A robot vacuum shines a small UV-C tube on the floor through a quartz pane, 19 × 30 × 1 mm, and this part holds the pane and closes the lamp's bay from below. The bay is 25 × 59 mm with 9 mm corners. Everything is measured from its middle and from the underside around it, which is only 9 mm above the ground, so nothing may hang lower. Two bosses for 2.2 mm screws end 5.5 mm up, 25 mm to front and rear. Soft cradles at the tube's ends, 12 mm wide, stand 15.5 to 18.5 mm from the middle. They need a seat 2 mm up that squeezes them against the roof. 50,000 a year.

Flush with the underside is the rule here, so the frame is a 2 mm plate of 23.8 × 57.8 mm lying inside the bay. The 0.6 mm left all round also keeps the mark of the mould's gate clear of the bay.

The pane drops in from above onto a ledge 1.2 mm wide and 1 mm thick, covers 1 mm of its width and is glued there. It can't fall out, and its top is level with the plate. The opening is 17 × 28 mm. Beyond the pane the plate's upper face is the cradles' seat.

The screws sit in cups 5.5 mm high that reach up to the bosses, so their heads are sunk about 2 mm. ABS, moulded without slides, is the cheap choice. UV-C makes it brittle in time, so the life of the ledge is to be tested.

The model, in build123d:

```python
"""Lamp guard. The frame of the UV tube's quartz window. Origin: its middle, flush with the underside around the bay."""

from math import radians, tan
from build123d import *

RIB_DRAFT = 0.6
SMALL_CLEAR = 2.4
PLATFORM_Z = 9
UV_BAY = (25, 59, 22.5)
UV_SCREW = 25
UV_GLASS, UV_BOSS_Z = (19, 30, 1), 14.5


def span(middle, length):
    return middle - length / 2, middle + length / 2


def lean(height, draft=RIB_DRAFT):
    return abs(height) * tan(radians(draft))


class Prism(BasePartObject):
    """A sketch at z0, drawn to z1 and narrowing on its way by the draft."""

    def __init__(self, outline, z0, z1, mode=Mode.ADD, draft=RIB_DRAFT):
        solids = []
        for face in outline.faces():
            solid = Solid.extrude(face, (0, 0, z1 - z0))
            if draft:
                solid = solid.draft(solid.faces().filter_by(Plane.XY, reverse=True), Plane((0, 0, 0), z_dir=(0, 0, z1 - z0)), draft)
            solids.append(Pos(0, 0, z0) * solid)
        super().__init__(Part(solids), mode=mode)


class Block(Prism):
    """A drafted box between two x and two y, with corners of radius r."""

    def __init__(self, xs, ys, zs, mode=Mode.ADD, r=0, draft=RIB_DRAFT):
        face = Face.make_rect(abs(xs[1] - xs[0]), abs(ys[1] - ys[0]))
        face = face.fillet_2d(r, face.vertices()) if r else face
        super().__init__(Pos(sum(xs) / 2, sum(ys) / 2) * face, *zs, mode, draft)


class Post(BasePartObject):
    """A round post or hole, d across at z0 and narrowing toward z1."""

    def __init__(self, d, z0, z1, mode=Mode.ADD, draft=RIB_DRAFT):
        plane, high = Plane((0, 0, z0), z_dir=(0, 0, z1 - z0)), abs(z1 - z0)
        solid = Solid.make_cone(d / 2, d / 2 - lean(high, draft), high, plane) if draft else Solid.make_cylinder(d / 2, high, plane)
        super().__init__(solid, mode=mode)


class Bore(Post):
    """A hole made by a straight core pin."""

    def __init__(self, d, z0, z1):
        super().__init__(d, z0, z1, Mode.SUBTRACT, 0)


class Boss(Post):
    """A screw boss, d across at its tip."""

    def __init__(self, d, root, tip, mode=Mode.ADD):
        super().__init__(d + 2 * lean(tip - root), root, tip, mode)


top, (wide, long, thick) = UV_BOSS_Z - PLATFORM_Z, UV_GLASS
with BuildPart() as guard:
    Block(span(0, UV_BAY[0] - 1.2), span(0, UV_BAY[1] - 1.2), (0, 2), r=8.4)  # its gate's vestige stays clear of the bay
    Block(span(0, wide - 2), span(0, long - 2), (0, 2), Mode.SUBTRACT, 2)
    Block(span(0, wide + 0.4), span(0, long + 0.4), (2, 2 - thick), Mode.SUBTRACT)
    with Locations((0, UV_SCREW), (0, -UV_SCREW)):  # cups for sunk screws
        Boss(7.2, 2, top)
        Post(4.8, 0, top - 1.6, Mode.SUBTRACT)
        Bore(SMALL_CLEAR, 0, top)

result = guard.part
```
